An AC magnet's pull falls to zero 100 times a second unless part of its flux is delayed. This part is the closed conductor that does so, round the outer 3.4 mm of a pole face that is 15 mm long and 6.5 mm wide. A groove in the face, 1.8 mm wide and 2.5 mm deep, lies inside that strip; the core's end face has a notch 0.4 mm deep, between 1 and 2.5 mm below the pole face. The armature strikes the pole at every closing, so nothing may stand proud, and the blows must not shake the conductor out. Each magnet has two such poles, which makes 400,000 parts a year.

The current induced in the loop does the work, so resistance must be low and a joint is unwelcome. The ring is pierced and blanked in one piece from 1.52 mm copper sheet.

Its eye is 15.4 x 3.6 mm, which clears the pole strip by 0.2 mm at each end and 0.1 mm along each side. The webs are 1.6 mm wide, a little more than the thickness, which blanking needs, and still fit the 1.8 mm groove. Their section is 2.4 mm².

At the bottom of the groove the ring lies 1 mm below the pole face, out of the armature's reach. Once in place, the outer web is dented inward by 0.5 mm over a length of 5 mm. The dent enters the notch and locks the ring against the blows.

The part in CadQuery (millimetres):

```python
"""Shading ring."""

import cadquery as cq

PLAY = 0.2
STACK = 15
SHADED = 3.4
RING_WEB = 1.6
RING_T = 1.52
DENT = 0.5
RING_EYE = (STACK + 2 * PLAY, SHADED + PLAY)
RING = (*[side + 2 * RING_WEB for side in RING_EYE], 1)
staked = True

ring = (
    cq.Workplane("XY")
    .rect(*RING[:2])
    .extrude(RING_T)
    .edges("|Z")
    .fillet(RING[2])
    .cut(cq.Workplane("XY").rect(*RING_EYE).extrude(RING_T))
)

if staked:
    dent = cq.Workplane("XY").slot2D(STACK / 3, 2 * DENT).extrude(RING_T)
    ring = ring.union(dent.translate((0, RING_EYE[1] / 2, 0)))
    ring = ring.cut(dent.translate((0, RING[1] / 2, 0)))

result = ring
```
